The plastic rod guides of a football table are pushed through the side wall from the field side. A second piece must keep each one from being dragged back in.
- The guide's nose stands out of the wall. It has a neck 15.4 mm across, then a bead 16.16 mm across that begins 2.5 mm from the wall's face.
- The wall's hole is 16.5 mm across, and its edge is raw board that should be hidden.
- The wall's top edge is 16 mm above the axis.
- Load: the drag of a rod being pushed in, under 10 N.
- It is fitted by hand from outside, without tools, and is seen and touched by players.
- 160,000 a year.

With only 10 N to hold, a snap ring is enough. It is moulded in acetal, which bends open over the bead and springs back. The bore is 15.5 mm: 0.1 mm loose on the neck, and 0.66 mm smaller than the bead, so it has to be pushed on and stays.

A closed ring couldn't be fitted by hand. Ring and nose would both be closed hoops, and to give 0.66 mm between them they would press on each other with about 700 N or more. On the bead's 30° slope, with friction of 0.2, that takes a push of 0.88 × 700 = 620 N, and two thumbs give about 150 N. So the ring is cut through at one place, from bore to rim, with a gap 1 mm wide, and opens by bending. Its section of 5.75 × 2.2 mm, at a mean radius of 10.6 mm and with acetal's 2,800 MPa, has a stiffness EI/R³ of 81 N/mm. Opened by 0.66 mm, it presses on the bead at its back, sides and ends with about 2.8 × 0.66 × 81 = 150 N in all. That takes a push of 0.88 × 150 = 130 N, and rather less as the nose gives too. The gap runs the way the mould opens, so it adds no undercut.

At 2.2 mm thick it leaves 0.3 mm of play between wall and bead. Without that play, a slightly thick board would keep it from snapping home.

The outside is 27 mm across. That covers the raw hole by 5 mm all round, except at the gap, and ends 2.5 mm below the wall's top edge. The ring must be pushed on with its gap downward, where the nose and the rod hide the bare 1 mm from players looking down. Nothing locks it there, though: the ring is loose on the neck, so knocks and hands can turn it until the gap shows, and it must then be turned back. The outer rim is rounded to 1.2 mm, since hands brush against it.

The shape has no undercut, so a plain two-plate mould makes it, parted at the face that lies on the wall.

The model, in FreeCAD:

```python
"""Bearing collar."""

import FreeCAD as App
import Part
from FreeCAD import Vector

NECK = 0.55
BEARING_HOLE = 16.5
BEARING_FLANGE = 27
BEARING_T = 2.2
GAP = 1  # lets the ring bend open over the bead; toward -y, which is down on the table

hole = BEARING_HOLE
flange = BEARING_FLANGE
thickness = BEARING_T

r = hole / 2 - NECK + 0.05
profile = Part.makePolygon([
    Vector(r, 0, 0),
    Vector(flange / 2, 0, 0),
    Vector(flange / 2 - 0.1, 0, thickness),
    Vector(r, 0, thickness),
    Vector(r, 0, 0),
])
ring = Part.Face(profile).revolve(Vector(0, 0, 0), Vector(0, 0, 1), 360)

top_edges = [e for e in ring.Edges if e.BoundBox.ZMin > thickness - 0.01]
outer_edge = max(top_edges, key=lambda e: e.Length)
ring = ring.makeFillet(1.2, [outer_edge])

ring = ring.cut(Part.makeBox(GAP, flange, 3 * thickness, Vector(-GAP / 2, -flange, -1.5 * thickness)))

result = ring
Part.show(result)
```
